Floor plate of a wheeled waiter robot, 200 a year. Datum: turning axis at the floor, x left, y back; top face at z = 25. Both sides alike unless signed.

- Castor bridges: M5 on 138 × 36, centred (88, −223) and (142, 147), short side pointing outward, 50° from the nose and 44° from the back. Castors sweep 49 mm radius.
- Pivot blocks: M6, (140, −95 ± 17). Spring posts: M6, (136, 62).
- Battery rods: M5, (97, ±103). Pillars: M8, (70, ±42).
- Wheels 150 × 25, inner face x = 199, drop out after sliding 17 outward.
- Tag reader 56 × 40 at (0, 195), 25 mm clear of steel; its strap takes M4 at (±67, 195).
- Earth: M4, (−108, 82).
- Shell: inside radius 256 about the axis, 145 about (0, −187); M5 at z = 45, 30° off the nose and 20° off the back.

Pillars bring 550 N and 120 N m of tilt. Hands touch the edges.

Everything meets at one level, so a single flat plate can hold it all. I laser-cut it from 6 mm S235 and bend up four tabs for the shell. At worst the tilt puts 120 × √(1/0.168² + 1/0.28²) = 833 N on one pillar, which ordinary M8 screws carry.

At 6 mm the plate holds 7.5 turns of M5 thread, so the castor bridges and the shell need no nuts. Strap and earth get M4 threads, the rest clearance holes.

The outline stays 12 mm inside the shell's radii, where the 16 mm wide tabs rise; they lean 3° with it. Each wheel gets a slot open to the side, from x = 194 and 158 mm long, so that it can drop out. The castors' openings also run out to the edge. Behind, a bay 120 mm wide starts at y = 146 and leaves 29 mm or more between reader and plate.

Outside corners are rounded to 2 mm and cut edges chamfered 0.3 mm for the hands that lift it.

The part in CadQuery (millimetres):

```python
"""Chassis."""

import math
import cadquery as cq

WALL = 3
BASE_Z = 15
BASE_R = 261
BASE_DRAFT = 3
NOSE_R, NOSE_Y, NOSE_BLEND = 150, -187, 500
SHELL_SCREW_Z, SHELL_SCREW_NOSE, SHELL_SCREW_REAR = 45, 30, 160
HORN_R, EDGE_BREAK = 2, 0.3  # corners and cut edges, which hands meet
CHASSIS_Z, CHASSIS_T, CHASSIS_INSET = 19, 6, 17
FLOOR_Z = CHASSIS_Z + CHASSIS_T
MOTOR_X = 158  # inner side of the wheel's swing arm, which the pivot blocks carry
PIVOT_Y = -95
PIVOT_L = 30
PIVOT_SCREWS = 34
PIVOT_COLLAR_T = 3
WHEEL_SLOT = (194, 79)
SPRING_X = 136
SPRING_Y = 62
FRONT_CASTOR, FRONT_CASTOR_ANGLE, REAR_CASTOR_R, REAR_CASTOR_ANGLE = (88, -223), 50, 204, 44
CASTOR_ROOM = 51
BRIDGE_SCREWS = (138, 36)
BATTERY_Y = 103
TIE_X = 97
READER_AT = (0, 195)
READER_BAY, READER_STRAP = (120, 146), (134, 16, 4)  # width and front edge of a bay that is open behind, so that no steel rings the reader's coil; screws, width and thickness of the strap across it
EARTH_AT = (-108, 82)
PILLARS = (140, 84)
TAB_W = 16
UP = cq.Vector(0, 0, 1)
SIDES = (1, -1)  # the robot's left, then its right
CLEAR = {3: 3.4, 4: 4.5, 5: 5.5, 6: 6.6, 8: 9}


def sin(degrees):
    return math.sin(math.radians(degrees))


def cos(degrees):
    return math.cos(math.radians(degrees))


def tan(degrees):
    return math.tan(math.radians(degrees))


def grid(size, x=0, y=0):
    """The four corners of a rectangle about x, y."""
    return [(x + i * size[0] / 2, y + j * size[1] / 2) for i in (-1, 1) for j in (-1, 1)]


def circle_of(diameter, count, start=0):
    return [(diameter / 2 * cos(start + 360 * k / count), diameter / 2 * sin(start + 360 * k / count)) for k in range(count)]


def heading(angle):
    """The level direction so many degrees from the front toward +x."""
    return cq.Vector(sin(angle), -cos(angle), 0)


def horns(plate, rim):
    """The sharp corners that stand out from an outline."""
    # between the wheels and the front castors the rim only has its smooth joints
    return plate.edges("|Z").filter(lambda edge: rim.distance(edge) < 0.01 and not -200 < edge.Center().y < -100)


def is_cut_edge(edge):
    """Where the two sides of a bent plate meet its outline and windows."""
    if edge.IsClosed():
        return False
    # lines through the plate's thickness and across a tab's bend stay as they are
    return edge.geomType() != "LINE" or all(abs(edge.Length() - length) > 0.01 for length in (CHASSIS_T, TAB_W))


def is_mouth(edge):
    """The bridges' threads are open below."""
    return edge.IsClosed() and abs(edge.Center().z - CHASSIS_Z) < 0.01 and abs(2 * edge.radius() - 5) < 0.01


def tab(point, normal, face_z, thick, width, beyond, neck, corner=3):
    """A tab bent up from the face at face_z of a level plate. Its outer side lies through point, it ends so far beyond that, and its neck runs back into the plate."""
    radius, out = thick, cq.Vector(normal.x, normal.y, 0).normalized()
    angle = 90 + math.degrees(math.asin(normal.z))
    rise = point.z - face_z - radius
    run = (radius + thick + rise * cos(angle)) / sin(angle)
    leg = run * cos(angle) + rise * sin(angle) + beyond

    def bend(r, turn, further=0):
        return (r * sin(turn) + further * cos(turn), radius - r * cos(turn) + further * sin(turn))

    return (
        cq.Workplane(cq.Plane(point - out * run - UP * (rise + radius), out, out.cross(UP)))
        .moveTo(-neck, 0)
        .lineTo(0, 0)
        .threePointArc(bend(radius, angle / 2), bend(radius, angle))
        .lineTo(*bend(radius, angle, leg))
        .lineTo(*bend(radius + thick, angle, leg))
        .lineTo(*bend(radius + thick, angle))
        .threePointArc(bend(radius + thick, angle / 2), (0, -thick))
        .lineTo(-neck, -thick)
        .close()
        .extrude(width / 2, both=True)
        .edges(cq.selectors.ParallelDirSelector(normal))
        .fillet(corner)
    )


def bore(point, way, diameter, depth=20):
    """A drill's room through a wall at that point."""
    return cq.Solid.makeCylinder(diameter / 2, depth, point - way * (depth / 2), way)


def pear(inset):
    """The outline of the base: a circle that blends into the nose."""
    far, near = BASE_R + NOSE_BLEND, NOSE_R + NOSE_BLEND
    y = (far ** 2 - near ** 2 + NOSE_Y ** 2) / (2 * NOSE_Y)
    x = math.sqrt(far ** 2 - y ** 2)
    rear_r, front_r = BASE_R - inset, NOSE_R - inset
    rear_x, rear_y = x * rear_r / far, y * rear_r / far
    front_x, front_y = x * front_r / near, NOSE_Y + (y - NOSE_Y) * front_r / near
    return (
        cq.Workplane("XY", origin=(0, 0, CHASSIS_Z))
        .moveTo(rear_x, rear_y)
        .threePointArc((0, rear_r), (-rear_x, rear_y))
        .tangentArcPoint((-front_x, front_y), relative=False)
        .threePointArc((0, NOSE_Y - front_r), (front_x, front_y))
        .tangentArcPoint((rear_x, rear_y), relative=False)
        .close()
    )


def base_wall(angle, z, inset=0):
    """A point on the base's wall, round the nose or round the back, and the direction out of the wall."""
    centre, radius = (cq.Vector(0, NOSE_Y, z), NOSE_R) if abs(angle) < 90 else (cq.Vector(0, 0, z), BASE_R)
    normal = heading(angle) * cos(BASE_DRAFT) + UP * sin(BASE_DRAFT)
    return centre + heading(angle) * (radius - (z - BASE_Z) * tan(BASE_DRAFT)) - normal * inset, normal


SHELL_SCREW_ANGLES = [side * angle for angle in (SHELL_SCREW_NOSE, SHELL_SCREW_REAR) for side in (-1, 1)]
BRIDGES = [cq.Location((side * FRONT_CASTOR[0], FRONT_CASTOR[1], 0), (0, 0, 1), 180 + side * FRONT_CASTOR_ANGLE) for side in SIDES]
BRIDGES += [cq.Location((0, 0, 0), (0, 0, 1), -side * REAR_CASTOR_ANGLE) * cq.Location((0, REAR_CASTOR_R, 0)) for side in SIDES]
BRIDGE_FEET = [(place * cq.Location((x, y, 0))).toTuple()[0][:2] for place in BRIDGES for x, y in grid(BRIDGE_SCREWS)]
PIVOT_X = MOTOR_X - PIVOT_COLLAR_T - PIVOT_L / 2
PIVOT_FEET = [(side * PIVOT_X, PIVOT_Y + way * PIVOT_SCREWS / 2) for side in SIDES for way in SIDES]
SPRING_POSTS = [(side * SPRING_X, SPRING_Y) for side in SIDES]
TIES = [(side * TIE_X, end * BATTERY_Y) for end in SIDES for side in SIDES]
STRAP_HOLES = circle_of(READER_STRAP[0], 2)
STRAP_THREADS = [(READER_AT[0] + x, READER_AT[1]) for x, _ in STRAP_HOLES]
SHELL_TABS = [base_wall(angle, SHELL_SCREW_Z, WALL + 0.25) for angle in SHELL_SCREW_ANGLES]


def chassis_blank():
    """As cut, bent and drilled."""
    level = cq.Workplane("XY", origin=(0, 0, CHASSIS_Z))
    wheel_slots = (
        level.pushPoints([(side * (WHEEL_SLOT[0] + BASE_R / 2), 0) for side in SIDES])
        .rect(BASE_R, 2 * WHEEL_SLOT[1])
        .extrude(CHASSIS_T)
        .edges("|Z")
        .fillet(6)
    )
    castor_room = (
        cq.Workplane("XY", origin=(0, 0, CHASSIS_Z))
        .circle(CASTOR_ROOM)
        .extrude(CHASSIS_T)
        .moveTo(0, 0.75 * CASTOR_ROOM)
        .rect(1.8 * CASTOR_ROOM, 1.5 * CASTOR_ROOM)
        .extrude(CHASSIS_T)
    )
    reader_bay = (
        cq.Workplane("XY", origin=(0, 0, CHASSIS_Z))
        .moveTo(READER_AT[0], READER_BAY[1] + BASE_R / 2)
        .rect(READER_BAY[0], BASE_R)
        .extrude(CHASSIS_T)
        .edges("|Z")
        .fillet(12)
    )

    outline = pear(CHASSIS_INSET)
    rim = outline.val()
    plate = outline.extrude(CHASSIS_T).cut(wheel_slots).cut(reader_bay)
    for place in BRIDGES:
        plate = plate.cut(cq.Workplane(obj=castor_room.val().moved(place)))
    plate = horns(plate, rim).fillet(HORN_R)

    for points, d in ((BRIDGE_FEET, 5), (STRAP_THREADS + [EARTH_AT], 4), (PIVOT_FEET + SPRING_POSTS, CLEAR[6]), (TIES, CLEAR[5]), (grid(PILLARS), CLEAR[8])):
        holes = cq.Workplane("XY", origin=(0, 0, CHASSIS_Z)).pushPoints(points).circle(d / 2).extrude(CHASSIS_T)
        plate = plate.cut(holes)

    for point, normal in SHELL_TABS:
        plate = plate.union(tab(point, normal, FLOOR_Z, CHASSIS_T, TAB_W, 10, 10))
        plate = plate.cut(cq.Workplane(obj=bore(point, normal, 5, 3 * CHASSIS_T)))
    return plate


chassis = chassis_blank()
chassis = chassis.edges().filter(lambda edge: is_cut_edge(edge) or is_mouth(edge)).chamfer(EDGE_BREAK)

result = chassis
```
